When a robot's shoulder overruns, this block takes the blow from either of two plastic buffers and passes it to the aluminium base. Datum: the shoulder axis, with x forwards and heights from the base's 13 mm thick roof.

The buffers, 20 mm wide and 7 mm high, lie 8 mm above the roof. Their rear faces are centred at (−70.7, ±24.4) and they point 52° from +x, to either side. Each has a Ø6 lug centred 4.5 mm behind that face, on a 4.2 mm neck. The peak force is 20 kN along one buffer.

A fixed ring of 70 mm radius stands 8 mm high, with a foot out to 73.5 mm. The arm sweeps over at 16 mm, and its heel has a 60 mm radius and, on the arm's centre line, a V notch 3 mm wide in its underside. A conduit fitting of 21 mm radius stands at x = −116. The block must also show the arm's zero position. Dry indoor use; 400 a year.

The 20 kN must reach the roof without relying on screw friction, so I use two Ø10 dowels at (−85, ±22). The line of force passes about 4 mm from the point midway between them, so they share it almost equally. Mean bearing pressure is 20,000 / (2 × 10 × 15) = 67 MPa in the block and 77 MPa in the 13 mm roof. Two sunk M6 screws only hold the block down.

It is milled from S235 and blackened. At 15 mm high it passes 1 mm under the arm. The front reaches over the ring, relieved to 8.3 mm, and the foot begins at x = −74.5, clear of the ring's foot. The back ends at −93, short of the conduit fitting.

The side faces are square to the buffers, and sockets 7 mm deep take their lugs with 0.05 mm of play. A V line on top, from x = −61 backwards, lies just outside the arm's heel and marks zero.

The part in build123d (millimetres):

```python
"""Shoulder stop."""

import math
from typing import NamedTuple
from build123d import *

UP, DOWN = (0, 0, 1), (0, 0, -1)
UNDER = (Align.CENTER, Align.CENTER, Align.MAX)
PITCH = {3: 0.5, 4: 0.7, 5: 0.8, 6: 1, 10: 1.5, 16: 2} | {8: 1, 14: 1, 17: 1, 20: 1, 28: 1, 32: 1.5}  # screws, and the fine threads of fittings
CLEAR = {3: 3.4, 4: 4.5, 5: 5.5, 6: 6.6, 10: 11}
CAP = {3: 5.5, 4: 7, 5: 8.5, 6: 10, 10: 16, 16: 24}  # ISO 4762 heads


class Holes(NamedTuple):
    """Like holes, given by their mouths. A blind thread is drilled three pitches deeper."""
    kind: str  # "drill", "tap" or "ream"
    size: float
    places: list
    depth: float
    way: tuple = DOWN
    through: bool = False
    bore: tuple = None  # counterbore: diameter, depth
    sink: float = 0  # countersink diameter
    relief: tuple = None  # between a counterbore and its thread: diameter, depth

    @property
    def core(self):
        return round(self.size - PITCH[self.size], 1)

    @property
    def drilled(self):
        return self.depth if self.through else self.depth + {"tap": 3 * PITCH.get(self.size, 0), "ream": 1, "drill": 0}[self.kind]


def polar(r, angle, z=0, x=0):
    return (x + r * math.cos(math.radians(angle)), r * math.sin(math.radians(angle)), z)


def pairs(xs, y, z=0):
    return [(x, side * y, z) for x in xs for side in (-1, 1)]


SHOULDER_RANGE = 130
OVERTRAVEL = 1
BASE_H, RING_TOP = 145, 153
ARM_Z = 161
RING_R = 70
PIN_L = 25
PIN_GAP = 0.5
STOP_GAP = 1
PIN_RELIEF, RUN_OUT = {10: 10.5, 16: 17}, 3  # ISO 273 fine; an ISO 4762 thread ends up to three pitches short of its head
BUFFER_LEAN, BUFFER_PLAY = 11, 0.05  # a buffer lies along the chord of the screw's path
LUG_D, LUG_NECK, LUG_X, LUG_R = 6, 4.2, 4.5, 1.6  # the lug that holds a buffer in its block


class Stop(NamedTuple):
    pin: float  # radius of the path of the arm's screw, whose head strikes the buffers
    screw: int
    buffer: tuple  # length to the floor of its cup, width
    front: float  # the block's two ends along x
    back: float
    gap: float  # between the two links
    swing: float

    @property
    def height(self):
        return self.gap - STOP_GAP

    @property
    def cup(self):
        return CAP[self.screw] / 2 + BUFFER_PLAY

    @property
    def ends(self):
        """The middles of the block's two faces, with +x along the buffer."""
        meets = self.swing + OVERTRAVEL
        return [Location(polar(self.pin, side * meets), side * (meets + BUFFER_LEAN - 90)) * Pos(-self.cup - self.buffer[0], 0) for side in (-1, 1)]

    def face(self, x):
        """The block's half width, where its face passes x."""
        middle = self.ends[1].position
        return middle.Y + (x - middle.X) * math.tan(math.radians(self.swing + OVERTRAVEL + BUFFER_LEAN))

    @property
    def pin_seat(self):
        """The arm's hole for that screw, not cut in this part. The head, a plain one without knurl, sits in a close counterbore, which takes the blow with the thread. A relief lets it seat."""
        sunk = self.screw + PIN_GAP - self.gap
        return Holes("tap", self.screw, [(self.pin, 0, 0)], sunk + PIN_L + 3, UP, bore=(CAP[self.screw] + 0.1, sunk),
                     relief=(PIN_RELIEF[self.screw], RUN_OUT * PITCH[self.screw]))


SHOULDER_STOP = Stop(72, 16, (26, 20), -61, -93, ARM_Z - RING_TOP, SHOULDER_RANGE)
STOP_LEDGE, STOP_FOOT_X, STOP_CHEEK_X = RING_TOP - BASE_H, -74.5, -80.5
SHOULDER_STOP_H, STOP_RELIEF = STOP_LEDGE + SHOULDER_STOP.height, STOP_LEDGE + 0.3
STOP_DOWEL = 10
SHOULDER_STOP_HOLES = Holes("drill", CLEAR[6], pairs((-82,), 8, SHOULDER_STOP_H), SHOULDER_STOP_H, DOWN, True, (11, 6.5))
SHOULDER_STOP_DOWELS = Holes("ream", STOP_DOWEL, pairs((-85,), 22), SHOULDER_STOP_H, UP, True)
ZERO_LINE = 0.4
ZERO_LINE_L = 11


def mouths(holes, sunk=0):
    """Where each hole begins, with -z along it."""
    return [Plane(Vector(p) + Vector(holes.way) * sunk, z_dir=-Vector(holes.way)).location for p in holes.places]


def drill(*sets):
    for holes in sets:
        with Locations(*mouths(holes)):
            Cylinder(holes.size / 2, holes.depth if holes.kind == "tap" else holes.drilled, align=UNDER, mode=Mode.SUBTRACT)
            if holes.kind == "tap" and not holes.through:
                Cylinder(holes.core / 2, holes.drilled, align=UNDER, mode=Mode.SUBTRACT)
            if holes.bore:
                Cylinder(holes.bore[0] / 2, holes.bore[1], align=UNDER, mode=Mode.SUBTRACT)
            if holes.relief:
                Cylinder(holes.relief[0] / 2, holes.bore[1] + holes.relief[1], align=UNDER, mode=Mode.SUBTRACT)
            if holes.sink:
                Cone(0, holes.sink / 2, holes.sink / 2, align=UNDER, mode=Mode.SUBTRACT)


def cornered(points, plane=Plane.XY):
    """A polygon; a third number at a corner is its chamfer or, if negative, its radius."""
    with BuildSketch() as outline:
        with BuildLine():
            Polyline(*[p[:2] for p in points], close=True)
        make_face()
        for x, y, size in (p for p in points if len(p) == 3):
            corner = outline.vertices().sort_by_distance((x, y, 0))[0]
            if size > 0:
                chamfer(corner, size)
            else:
                fillet(corner, -size)
    return plane * outline.sketch


def buffer_outline(stop, play=0):
    """x = 0 is the block's face, with the lug behind it; the far end is cupped to the screw's head. With play, the lug is its socket."""
    length, width = stop.buffer
    with BuildSketch() as outline:
        Rectangle(length + CAP[stop.screw] / 8, width, align=(Align.MIN, Align.CENTER))
        Rectangle(LUG_X, LUG_NECK + 2 * play, align=(Align.MAX, Align.CENTER))
        with Locations((-LUG_X, 0)):
            Circle(LUG_D / 2 + play)
        fillet([v for v in outline.vertices() if abs(abs(v.Y) - LUG_NECK / 2 - play) < 0.01], LUG_R - play)
        with Locations((length + stop.cup, 0)):
            Circle(stop.cup, mode=Mode.SUBTRACT)
    return outline.sketch


def sockets(stop, z):
    return [Pos(0, 0, z) * end * buffer_outline(stop, BUFFER_PLAY) for end in stop.ends]


def both_sides(half):
    return cornered(half + [(x, -y, *rest) for x, y, *rest in reversed(half)])


def shoulder_stop_outline():
    stop, cheek = SHOULDER_STOP, SHOULDER_STOP.face(STOP_CHEEK_X)
    return both_sides([(stop.front, stop.face(stop.front), -1), (STOP_CHEEK_X, cheek, -1), (stop.back, cheek, -4)])


line = Plane.YZ.offset(SHOULDER_STOP.front)
with BuildPart() as block:
    extrude(shoulder_stop_outline(), SHOULDER_STOP_H, UP)
    with Locations((STOP_FOOT_X, 0, 0)):  # clear of the ring
        Box(RING_R, RING_R, STOP_RELIEF, align=(Align.MIN, Align.CENTER, Align.MIN), mode=Mode.SUBTRACT)
    for socket in sockets(SHOULDER_STOP, STOP_LEDGE):
        extrude(socket, SHOULDER_STOP.height, UP, mode=Mode.SUBTRACT)
    drill(SHOULDER_STOP_HOLES, SHOULDER_STOP_DOWELS)
    extrude(cornered([(-ZERO_LINE, SHOULDER_STOP_H), (0, SHOULDER_STOP_H - ZERO_LINE), (ZERO_LINE, SHOULDER_STOP_H)], line), ZERO_LINE_L,
            (-1, 0, 0), mode=Mode.SUBTRACT)

result = block.part
```
